- Ties a cable's rubber jacket to the brass contact at its end, so that the jacket does not creep back and bare the strands.
- Fitted with pliers, also in a hire workshop.
- Datum: the contact's rear face; the cable leaves backwards along the axis.
- Jacket: 11 mm thick.
- Contact: 8.8 mm bore, 34 deep. Set screws, 10 mm wide and centred 10 and 25 mm in, press a copper shim down to 3.14 mm from the axis on the side away from them; anything clamped there must fit between shim and bore.
- A rubber grip surrounds all this, with a bore of 23 mm or more for 31 mm behind the contact.
- Share of the pull on the leads: 60 N.
- 25,000 a year.

Pliers and a clamp that is already there suggest a soft wire: twist it round the jacket, and let the set screws hold its ends.

I use 1.2 mm copper, bent as a hairpin with an eye that slips over the jacket. Twisting closes the eye to 10 mm inside, so it bites 0.5 mm into the rubber nearly all round, 15 mm behind the contact. The twisted pair lies beside the jacket and reaches 8 mm from the axis, well inside the grip.

From there the two legs run side by side into the bore, against its wall, where a 1.2 mm wire just fills the space under the shim. They go 31 mm in, past the far edge of the second screw at 30, so both screws clamp them.

Two legs have 2.26 mm² of copper, and 60 N on them is 27 MPa, which soft copper bears.

CAD program (build123d, mm):

```python
"""Relief wire. As twisted tight: the loop bites into the jacket, and both tails lie under the shim. Z is measured from the contact's rear face."""

from math import sqrt
from build123d import *

CABLE_D = 11
SEAL_BORE = 10  # inside the loop, once it is twisted tight on the jacket
CABLE_BORE_D = 8.8
RELIEF_D, RELIEF_BACK, RELIEF_TWIST, RELIEF_PAIR, RELIEF_TAIL = 1.2, 15, 8, 0.65, 31
RELIEF_TAIL_X = -sqrt((CABLE_BORE_D - RELIEF_D) ** 2 / 4 - RELIEF_PAIR**2)


def wire(path, d):
    with BuildPart() as bent:
        with BuildSketch(Plane(path @ 0, z_dir=path % 0)):
            Circle(d / 2)
        sweep(path=path)
    return bent.part


with BuildLine() as path:
    loop = CenterArc((0, 0, -RELIEF_BACK), (SEAL_BORE + RELIEF_D) / 2, -150, 300)
    for side, end in ((-1, 0), (1, 1)):
        helix = Helix(RELIEF_TWIST, RELIEF_TWIST, RELIEF_PAIR, mode=Mode.PRIVATE)
        twist = Pos(-(CABLE_D + RELIEF_D) / 2 - RELIEF_PAIR, 0, 2.5 - RELIEF_BACK) * Rot(0, 0, 90 * side) * helix
        tail = Line((RELIEF_TAIL_X, side * RELIEF_PAIR, 0), (RELIEF_TAIL_X, side * RELIEF_PAIR, RELIEF_TAIL))
        add(twist)
        Spline(loop @ end, twist @ 0, tangents=((loop % end) * side, twist % 0))
        Spline(twist @ 1, tail @ 0, tangents=(twist % 1, tail % 0))

result = wire(path.wire(), RELIEF_D)
```
